Please design the trailing arm of a deck robot's driven wheel. Measure from the axis of the 12 mm cross shaft at its front. That shaft has an upward flat 3 mm above its axis, 16 mm long, with a tapped M5 hole in the middle.

The wheel's fixed axle lies 120 mm behind and 13 mm above the datum. It is 11.9 mm round, with level flats 10 mm apart and 16.2 mm long. A clamp plate presses on the upper flat, with M5 screws 13 mm ahead and behind. The tyre runs 40 mm outboard of the arm's middle.

Worst load: 130 N up at the tyre, 3 N m of motor torque, and a spring's 34 N down on the clamp, 31 mm behind the axle. The arm swings 1.8 degrees each way, and the chassis lies 11 mm below the datum. Dusty hall, 4,000 a year.

Bending at the shaft decides: 130 N x 120 mm - 34 N x 151 mm + 3 N m = 13.5 N m. Over the groove, 7 mm thick and 10.5 mm wide beside the screw hole, that is about 160 MPa. The tyre's offset adds a twist of 130 N x 40 mm = 5.2 N m, or about 44 MPa of shear. Together they make about 175 MPa, below the 240 MPa yield of 6061-T6.

Milling from flat bar gives both seats accurately. The underside comes first, with a 12 mm groove whose roof sits on the shaft's flat, and a 5.5 mm hole for the screw. Then the rear tower is cut, with an upright fork 12.1 mm wide. The fork's floor carries the axle's lower flat, which also takes the motor's torque.

The tower ends 0.3 mm below the upper flat, so the clamp always presses on the axle and never on the arm. It is 38 mm long, to hold the two M5 threads. At full droop the tower's rear corner still clears the chassis by about 0.6 mm.

The part in FreeCAD (millimetres):

```python
"""Wheel bracket. A trailing arm: a fork for the axle at its rear, a groove for the cross shaft's flat at its front.

The origin is on the underside, midway across the arm and below the axle: 120 behind the cross shaft's axis and 6 below it.
y points forward, z up. AXLE_Z and PIVOT_Z are heights over the floor.
"""

import FreeCAD as App
import Part
from FreeCAD import Vector

SHAFT_D = 12
LEAD_IN = 0.5
WHEEL_D = 100
AXLE_Z = WHEEL_D / 2
AXLE_FLATS = 10
BRACKET_T = 16
FORK_W = SHAFT_D + 0.1
PIVOT_Y = 120
PIVOT_Z = 37
BRACKET_Z, BRACKET_FOOT, BRACKET_END, TOWER_L, CROSS_FLAT = PIVOT_Z - SHAFT_D / 2, 16, PIVOT_Y + 12, 38, 3
BRACKET_H = AXLE_Z + AXLE_FLATS / 2 - 0.3 - BRACKET_Z
CLAMP_SCREW_Y = (-13, 13)
CLEAR = {3: 3.4, 4: 4.5, 5: 5.5, 6: 6.6}


def hole(y, radius):
    return Part.makeCylinder(radius, BRACKET_H + 2, Vector(0, y, -1))


floor, half, seat = AXLE_Z - AXLE_FLATS / 2 - BRACKET_Z, FORK_W / 2, SHAFT_D / 2 + CROSS_FLAT
tine = [(TOWER_L / 2, BRACKET_H), (half + LEAD_IN, BRACKET_H), (half, BRACKET_H - LEAD_IN), (half, floor)]
groove = [(SHAFT_D / 2, seat), (SHAFT_D / 2, LEAD_IN), (SHAFT_D / 2 + LEAD_IN, 0)]
outline = [(-TOWER_L / 2, 0), *[(PIVOT_Y - y, z) for y, z in reversed(groove)], *[(PIVOT_Y + y, z) for y, z in groove], (BRACKET_END, 0), (BRACKET_END, BRACKET_FOOT),
           (TOWER_L / 2, BRACKET_FOOT), *tine, *[(-y, z) for y, z in reversed(tine)]]

profile = Part.makePolygon([Vector(-BRACKET_T / 2, y, z) for y, z in outline + outline[:1]])
bracket = Part.Face(profile).extrude(Vector(BRACKET_T, 0, 0))
holes = [hole(y, 2.5) for y in CLAMP_SCREW_Y]  # M5
holes.append(hole(PIVOT_Y, CLEAR[5] / 2))

result = bracket.cut(holes)
Part.show(result)
```
